Each folding toy quadcopter has two rear arms, left and right, that swing 125° level between open and folded. That makes 400,000 a year. Datum: pivot axis, z up from the lower bearing face; mm.

- Pivot: 4.0 post, its root blended with a radius of 0.8 into an upper face at z 3.8.
- That face has a notch at each end of travel, 1.34 wide and 0.45 deep, at radius 3.6 to 5.5, for holding the arm.
- Rotor axis: 22.2 from the pivot. Motor: 6 x 15 can, fitted from below.
- Two 0.6 leads pass behind the pivot into the body and must survive 1,000 folds.
- Foot: 9.8 cup on the underside. Two claws 3.2 wide rise 11.6; barbs at radius 3.65 catch 10.95 up.
- The rotor's reaction, 0.63 N mm, mustn't swing the arm; a knock may.
- Load: 7 N upward at the rotor.

I make the arm symmetric about its centreline, so one injection mould supplies both sides.

It is 3.65 high, which leaves 0.15 in the 3.8 gap, and its 4.2 bore runs on the post. A lead-in at the top clears the post's blend. The detent is a tongue in the arm's own top, 10.5 long, 2.4 wide and 1.45 thick, with a tooth 0.55 high. It holds the arm down on the lower face, so between the notches it is bent 0.55 - 0.15 = 0.40, and presses with about 1.8 N at radius 4.6. Its 30° flanks turn that into about 9 N mm at a friction of 0.3, well over the rotor's 0.63. ABS gives the spring: the strain is 1.5 x 1.45 x 0.40/9.6² = 0.94%.

Under the root, a channel round the hub lets the leads wind up as the arm folds; its back half is open toward the body. At the other end, four crush ribs of 5.94 grip the motor, and two grooves with ledges hold the foot.

The model, in build123d:

```python
"""Rear arm."""

from functools import cache
from math import cos, radians, sin, tan
from build123d import *

WALL = 1.0
DRAFT, RIB_DRAFT = 1, 0.6
PLAY = 0.1  # a side, where mouldings run on each other
SLOT = 0.7  # round a spring tongue
LEAD_IN = 0.3
FRONT_W = 7.4
TIP_L = 5
TIP_W = 5.8
REAR_CLIPS = (15.4,)
REAR_REACH, REAR_W, REAR_H, REAR_EDGE_R = 22.2, 6.8, 3.65, 0.3
POST_D = 4
POST_BLEND = 0.8
HUB_R = 3
RING_R = 5.2
RING_BLEND = 2.5
RING_CHANNEL_H = 1.8
LEG_X = 11
TONGUE_X, TONGUE_W, TONGUE_T, TOOTH_X, TOOTH_H, TOOTH_LAND = (14.2, 3.7), 2.4, 1.45, (3.9, 5.3), 0.55, 0.3  # detent
TOOTH_FLANK = 30  # degrees: a steeper flank would bend the tongue sideways before it lifts it
POD_R, POD_H, CROWN_R, CROWN_H, POD_HOLE_D = 4.9, 11.6, 3.65, 0.4, 3
GROOVE_R, GROOVE_W, CATCH_R, CATCH_Z = 4.1, 3.4, 3.4, 10.8
POD_VENT_R, POD_VENT_ANGLES = (3.2, 3.7), (15, 39)
SEAT_R, AIR_R, AIR_ANGLE, CRUSH_ANGLE, CRUSH_LEAD = 3.17, 3.9, 42, 52, 1.5
MOTOR_D = 6
MOTOR_Z = 10.3
MOTOR_GRIP = 0.06
LEAD_D, LEAD_NOTCH = 0.6, (2.6, 2.6)
FAR = 80
REAR_POD = Pos(REAR_REACH, 0, 0)


def slope(angle):
    return tan(radians(angle))


def polar(r, angle):
    return r * cos(radians(angle)), r * sin(radians(angle))


def both(shape):
    return [shape, shape.mirror(Plane.XZ)]


def block(x, y, z):
    """A box between the limits given on each axis."""
    with BuildPart() as box:
        with Locations((min(x), min(y), min(z))):
            Box(abs(x[1] - x[0]), abs(y[1] - y[0]), abs(z[1] - z[0]), align=Align.MIN)
    return box.part


def drafted(plan, root, tip, angle=RIB_DRAFT):
    """A plan extruded from the height of its root to that of its tip, and drafted toward the tip."""
    pull = Plane((0, 0, root), z_dir=(0, 0, tip - root))
    with BuildPart() as part:
        extrude(Pos(0, 0, root) * plan, abs(tip - root), dir=pull.z_dir)
        draft(part.faces().filter_by(lambda f: abs(f.normal_at().Z) < 0.5), pull, angle)
    return part.part


def rib(x, y, root, tip, angle=RIB_DRAFT):
    with BuildSketch() as plan:
        with Locations((min(x), min(y))):
            Rectangle(abs(x[1] - x[0]), abs(y[1] - y[0]), align=Align.MIN)
    return drafted(plan.sketch, root, tip, angle)


def peg(at, d, root, tip, angle=RIB_DRAFT):
    """A round post or core pin that tapers from its root to its tip."""
    with BuildPart() as part:
        with BuildSketch(Plane.XZ):
            Polygon((0, root), (d / 2, root), (d / 2 - abs(tip - root) * slope(angle), tip), (0, tip), align=None)
        revolve(axis=Axis.Z)
    return Pos(*at) * part.part


def around(centre, size):
    return centre - size / 2, centre + size / 2


def tongue_slot(x, y, z):
    """The U-shaped slot round a spring tongue that runs from its root x[0] to its tip x[1]."""
    beyond = x[1] + (SLOT if x[1] > x[0] else -SLOT)
    return block((x[0], beyond), (y[0] - SLOT, y[1] + SLOT), z) - block(x, y, z)


def sector(r0, r1, a0, a1):
    with BuildSketch() as sketch:
        with BuildLine():
            for r in (r0, r1):
                CenterArc((0, 0), r, a0, a1 - a0)
            for a in (a0, a1):
                Line(polar(r0, a), polar(r1, a))
        make_face()
    return sketch.sketch


@cache
def pod_body():
    with BuildPart() as pod:
        add(peg((0, 0), 2 * POD_R, 0, POD_H - CROWN_H))
        fillet(pod.edges().sort_by(Axis.Z)[-1], 0.3)
        add(peg((0, 0), 2 * CROWN_R, POD_H - CROWN_H, POD_H, 5))
    return pod.part


@cache
def pod_grooves():
    """The two grooves for the foot's claws, each with its catch at the top."""
    with BuildPart() as grooves:
        add(rib(around(0, GROOVE_W + 2 * POD_H * slope(RIB_DRAFT)), (-2 * POD_R, 2 * POD_R), POD_H, 0))
        add(peg((0, 0), 2 * GROOVE_R, 0, CATCH_Z), mode=Mode.SUBTRACT)
        add(peg((0, 0), 2 * CATCH_R, CATCH_Z, POD_H, 0), mode=Mode.SUBTRACT)
    return grooves.part


@cache
def pod_bore(vented):
    """The motor's seat on four pointed crush ribs, with air between them and a notch for the leads."""
    a0, a1 = POD_VENT_ANGLES
    r = (MOTOR_D - MOTOR_GRIP) / 2
    with BuildPart() as crush_rib:  # it grips the 6 mm can where the wall is thickest, and leads it in
        with BuildSketch():
            Polygon((r, 0), (r + LEAD_IN, -LEAD_IN), (r + LEAD_IN, LEAD_IN), align=None)
        extrude(amount=MOTOR_Z)
        with BuildSketch(Plane.XZ):
            Polygon((r, 0), (r + LEAD_IN, 0), (r, CRUSH_LEAD), align=None)
        extrude(amount=1, both=True, mode=Mode.SUBTRACT)
    with BuildPart() as bore:
        add([drafted(sector(r - 0.5, AIR_R, a - AIR_ANGLE, a + AIR_ANGLE), 0, MOTOR_Z) for a in (0, 180)])
        if vented:
            add([drafted(sector(*POD_VENT_R, a + lo, a + hi), MOTOR_Z, POD_H) for a in (0, 180) for lo, hi in ((a0, a1), (-a1, -a0))])
        add(peg((0, 0), 2 * SEAT_R, 0, MOTOR_Z))
        add(peg((0, 0), POD_HOLE_D, MOTOR_Z, POD_H, 0))
        add([Rot(0, 0, a + s * CRUSH_ANGLE) * crush_rib.part for a in (0, 180) for s in (1, -1)], mode=Mode.SUBTRACT)
        add(block((-POD_R - 0.5, 0), around(0, LEAD_NOTCH[0]), (0, LEAD_NOTCH[1])))
    return bore.part


def lead_clip(x, y, top):
    """A slit rib that pinches the two leads in a beam"""
    return [rib(around(x, WALL + 0.2), (y + s * (LEAD_D - 0.05), y + s * FRONT_W), top + 0.1, 0.6) for s in (1, -1)]


def rear_plan():
    """The rear arm from above: x from the pivot to the pod."""
    neck, tip = REAR_REACH - 3, REAR_REACH + TIP_L
    with BuildSketch() as plan:
        Polygon((0, -REAR_W / 2), (neck, -REAR_W / 2), (tip, -TIP_W / 2), (tip, TIP_W / 2), (neck, REAR_W / 2), (0, REAR_W / 2), align=None)
        fillet(plan.vertices().group_by(Axis.X)[-1], 1.5)
        Circle(RING_R)
        fillet(plan.vertices().filter_by_position(Axis.X, HUB_R, RING_R).filter_by(lambda v: abs(v.Y) > 1), RING_BLEND)
    return plan.sketch


def rear_root_gap():
    """Under the back half of the root the leads wind on the hub, open toward the body"""
    return rib((-FAR, 0), (-FAR, FAR), 0, RING_CHANNEL_H, 3)


@cache
def rear_hollows():
    """All that is cored from below in the rear arm; a slot in its top frees the detent tongue"""
    top, slot_y = REAR_H - WALL, TONGUE_W / 2 + SLOT
    with BuildPart() as room:
        add(rib((LEG_X, REAR_REACH - 2), around(0, REAR_W - 2 * WALL), 0, top))
        add(rib((0, LEG_X + 1), around(0, 2 * slot_y + PLAY), 0, top))  # the legs beside the slot are thicker
        add(peg((0, 0), 2 * (RING_R - WALL), 0, RING_CHANNEL_H))  # a channel round the hub, which pinches the two leads
        add(rear_root_gap())
        add(peg((0, 0), 2 * HUB_R + PLAY, REAR_H, 0, DRAFT), mode=Mode.SUBTRACT)
        add(REAR_POD * peg((0, 0), 2 * POD_R - 0.05, 0, REAR_H, -RIB_DRAFT), mode=Mode.SUBTRACT)
        add([r for x in REAR_CLIPS for r in lead_clip(x, 0, top)], mode=Mode.SUBTRACT)
        add(block((TONGUE_X[1], REAR_CLIPS[0]), around(0, TONGUE_W), (REAR_H - TONGUE_T, REAR_H)), mode=Mode.SUBTRACT)
        add(tongue_slot(TONGUE_X, around(0, TONGUE_W), (top, REAR_H)))
        add(both(peg((TONGUE_X[0], (TONGUE_W + SLOT) / 2), SLOT, top, REAR_H, 0)))  # the slot ends round at the tongue's root
        add(REAR_POD * pod_bore(True))
    return room.part


@cache
def make_rear_arm():
    """Symmetric, so that one piece serves both sides."""
    with BuildPart() as arm:
        add(drafted(rear_plan(), 0, REAR_H))
        fillet(arm.faces().sort_by(Axis.Z)[-1].edges(), REAR_EDGE_R)
        add(REAR_POD * pod_body())
        add(REAR_POD * pod_grooves(), mode=Mode.SUBTRACT)
        add(rear_hollows(), mode=Mode.SUBTRACT)
        with BuildSketch(Plane.YZ.offset(TOOTH_X[0])), Locations((0, REAR_H)):  # the detent's tooth
            Trapezoid(TOOTH_LAND + 2 * TOOTH_H / slope(TOOTH_FLANK), TOOTH_H, TOOTH_FLANK, align=(Align.CENTER, Align.MIN))
        extrude(amount=TOOTH_X[1] - TOOTH_X[0])
        with BuildSketch(Plane.XZ):  # bearing on the post, with a lead-in that clears the post's blend
            r, lead = POST_D / 2 + PLAY, POST_BLEND - 3 * PLAY
            Polygon((0, 0), (r - 0.04, 0), (r, REAR_H - lead), (r + lead, REAR_H), (0, REAR_H), align=None)
        revolve(axis=Axis.Z, mode=Mode.SUBTRACT)
    return arm.part


result = make_rear_arm()
```
